Four of these guide a 0.3 kg printing carriage along two hardened 6 mm rails, 16 mm apart, at up to 60 mm/s, and their play goes straight into the print. Each sits in a 9 mm hole, 18 mm deep from the carriage's end face, with only 1.5 mm of printed plastic above and below it, so it must not force the hole open. The carriage is 12 mm high at that point, and its end face comes within 4.5 mm of a wall. The drive adds 14 N, the room is dry and indoors, and eight bushes are needed a year.

Play matters most here, so the bore is reamed to 6.03 mm, which leaves 0.03 mm on the rail. Phosphor bronze runs well on hardened steel and turns easily from bar.

A press fit could split the 1.5 mm walls. The outside is therefore 8.95 mm, smooth, and set in epoxy in the 9 mm hole. The glue can cure with the rail through a pair of bushes, so they line up with each other even if the printed holes are up to 0.05 mm out of line. The gap of 0.025 mm a side allows no more.

The body is 10.5 mm long. A flange of 12 x 1.5 mm sets the depth, matches the carriage's height, and leaves 3 mm to the wall. Chamfers of 0.3 mm at both ends of the bore lead the rail in.

CAD program (build123d, mm):

```python
"""Stage bush."""

from collections import defaultdict, namedtuple
from build123d import *

Z = Vector(0, 0, 1)
BASE = (Align.CENTER, Align.CENTER, Align.MIN)
CUT = Mode.SUBTRACT
Bore = namedtuple("Bore", "mouth way d depth lead", defaults=[0])  # way points into the material; lead is the mouth's chamfer
LEAD_IN = 0.4
PRESS = 0.08
Bush = namedtuple("Bush", "bore seat length flange_d flange_t oversize", defaults=[PRESS])
RAIL_D = 6
BUSH = Bush(RAIL_D + 0.03, 9, 10.5, 12, 1.5)
STAGE_BUSH = BUSH._replace(oversize=-0.05)  # smooth, and glued: a press would part the layers of the X carriage's thin slab


def facing(at, way, side=None):
    """A place whose z points along way, and whose x along side."""
    return Plane(origin=Vector(at), z_dir=way, x_dir=side).location


def boss(starts, way, d, length, mode=Mode.ADD):
    with Locations(*[facing(start, way) for start in starts]):
        Cylinder(d / 2, length, align=BASE, mode=mode)


def bore(holes):
    sizes = defaultdict(list)
    for hole in holes:
        sizes[hole.d, hole.depth, hole.lead].append(facing(hole.mouth, hole.way))
    for (d, depth, lead), places in sizes.items():
        with Locations(*places):
            Cylinder(d / 2, depth, align=BASE, mode=CUT)
            if lead:
                Cone(d / 2 + lead, d / 2, lead, align=BASE, mode=CUT)


size = STAGE_BUSH

with BuildPart() as bush:
    Cylinder((size.seat + size.oversize) / 2, size.length, align=BASE)
    chamfer(bush.edges().sort_by(Axis.Z)[-1], LEAD_IN)
    boss([(0, 0, 0)], -Z, size.flange_d, size.flange_t)
    bore([Bore(Vector(0, 0, size.length), -Z, size.bore, size.length + size.flange_t, 0.3),
          Bore(Vector(0, 0, -size.flange_t), Z, size.bore, 1, 0.3)])

result = bush.part
```
